Under each motor of a drone, two split clamps grip the arm's tube, and this plate ties their undersides together. The clamps are 5.5 mm thick along the tube and 30 mm wide, centred 25 mm either side of the motor's axis. Four M2.5 screws come down through them, 12.5 mm either side of the tube's centreline, and end in locknuts 5 mm across flats. The plate keeps the clamps from tipping along the tube and spreads the nuts' pressure; each screw also carries about 5 N of the motor's thrust. It sits at the far end of the arm, where weight counts most. A year's production takes 9,000.

Little force reaches this plate beyond the screws' own tension, so it can be thinner than a motor mount: 1.5 mm phenolic laminate, routed from sheet.

The outline is 31 mm wide, just over the clamps, and 64 mm long. That leaves 7 mm beyond each screw's centre at mid-width, with slightly bowed ends and rounded corners. The four 2.7 mm holes hold both clamps at their 50 mm spacing, and each nut bears on laminate with the clamp directly behind it.

Between the clamps the sheet only has to keep them parallel. I open it there with two 11.5 mm holes, one of 7.5 mm and two long slots, about a fifth of its area in all. Unbroken strips remain on both sides of each slot, and they do the tying.

The part in FreeCAD (millimetres):

```python
"""Lower plate."""

import FreeCAD as App
import Part
from FreeCAD import Vector

SCREW_HOLE = 2.7
SLOT_W = 2.5
CLAMP_PITCH = 25
MOUNT_PITCH = 50
MOUNT_W = 31
MOUNT_END = 32
MOUNT_BOW = 3.5
MOUNT_R = 2
LOWER_T, LOWER_HOLES, LOWER_SLOT, LOWER_SLOT_Y = 1.5, [(-14.5, 11.5), (0, 7.5), (14.5, 11.5)], 34, 11.5
BOTH = (1, -1)
MOUNT_CLAMPS = [(s * MOUNT_PITCH / 2, 0) for s in BOTH]
MOUNT_HOLES = [(x, s * CLAMP_PITCH / 2) for x, _ in MOUNT_CLAMPS for s in BOTH]


def mount_blank(outer_end, thickness):
    """A strip with bowed ends and the four clamp holes."""
    half = MOUNT_W / 2
    a = Vector(MOUNT_BOW - MOUNT_END, half, 0)
    b = Vector(MOUNT_BOW - MOUNT_END, -half, 0)
    c = Vector(outer_end - MOUNT_BOW, -half, 0)
    d = Vector(outer_end - MOUNT_BOW, half, 0)
    outline = Part.Wire([
        Part.Arc(a, Vector(-MOUNT_END, 0, 0), b).toShape(),
        Part.LineSegment(b, c).toShape(),
        Part.Arc(c, Vector(outer_end, 0, 0), d).toShape(),
        Part.LineSegment(d, a).toShape(),
    ])
    blank = Part.Face(outline).extrude(Vector(0, 0, thickness))
    # the four upright corner edges are the only ones centred at mid-thickness
    corners = [e for e in blank.Edges if abs(e.CenterOfMass.z - thickness / 2) < 1e-4]
    blank = blank.makeFillet(MOUNT_R, corners)
    holes = [Part.makeCylinder(SCREW_HOLE / 2, thickness + 2, Vector(x, y, -1)) for x, y in MOUNT_HOLES]
    return blank.cut(holes)


def slot(length, width, y, thickness):
    """A cutter for a round-ended slot along x, centred on x = 0."""
    r = width / 2
    x = length / 2 - r
    a, b = Vector(-x, y - r, -1), Vector(x, y - r, -1)
    c, d = Vector(x, y + r, -1), Vector(-x, y + r, -1)
    outline = Part.Wire([
        Part.LineSegment(a, b).toShape(),
        Part.Arc(b, Vector(x + r, y, -1), c).toShape(),
        Part.LineSegment(c, d).toShape(),
        Part.Arc(d, Vector(-x - r, y, -1), a).toShape(),
    ])
    return Part.Face(outline).extrude(Vector(0, 0, thickness + 2))


plate = mount_blank(MOUNT_END, LOWER_T)
cutters = [Part.makeCylinder(d / 2, LOWER_T + 2, Vector(x, 0, -1)) for x, d in LOWER_HOLES]
cutters += [slot(LOWER_SLOT, SLOT_W, s * LOWER_SLOT_Y, LOWER_T) for s in BOTH]

result = plate.cut(cutters)
Part.show(result)
```
